When a retracting leg is driven down, its lead screw is pushed back toward the gear motor. Something must take that push before it reaches the gears. The steel coupling's rear face turns 2.0 mm in front of a fixed aluminium wall, and the 3 mm motor shaft passes between them. A screwdriver slot 1 mm wide crosses the coupling's rear face. The wall has a 4.2 mm slot, open upward from the shaft. Two screw heads, 3 mm across, stand on the wall 4.5 mm either side of the axis. Allow for a push of 130 N in steady running and 310 N at most, at about 280 rpm for ten seconds at a time. A little grease is present. Make 1,000 a year.

I fill the gap with a plain ring. A ball bearing would hardly fit into 2 mm, and the ring works only ten seconds at a time.

Brass runs well on a steel coupling with a little grease, and the ring comes off the bar in one chucking: turned, drilled and parted. It is 1.85 mm long, which leaves 0.15 mm of end float in the 2.0 mm gap, so the screw never binds. The bore is 3.1 mm, free on the 3 mm shaft. The coupling's screwdriver slot sweeps over the brass, so its edges must be rounded and free of burrs, or they would shave the ring.

The screw heads set the outside. Their inner edges are 3.0 mm from the axis, and a 5.6 mm ring passes them by 0.2 mm. On the wall it still covers about 7.2 mm² beside and below the slot, so the pressure is 18 MPa in steady running and 43 MPa at the limit.

CAD program (CadQuery, mm):

```python
"""Thrust ring."""

import cadquery as cq

HEAD_BACK = -31
SCREW_BACK = -29
THRUST_D, THRUST_BORE, END_FLOAT = 5.6, 3.1, 0.15  # the ring that takes the push of lowering
THRUST_L = SCREW_BACK - HEAD_BACK - END_FLOAT


def make_thrust_ring():
    return (
        cq.Workplane("XY")
        .circle(THRUST_D / 2)
        .circle(THRUST_BORE / 2)
        .extrude(THRUST_L)
    )


result = make_thrust_ring()
```
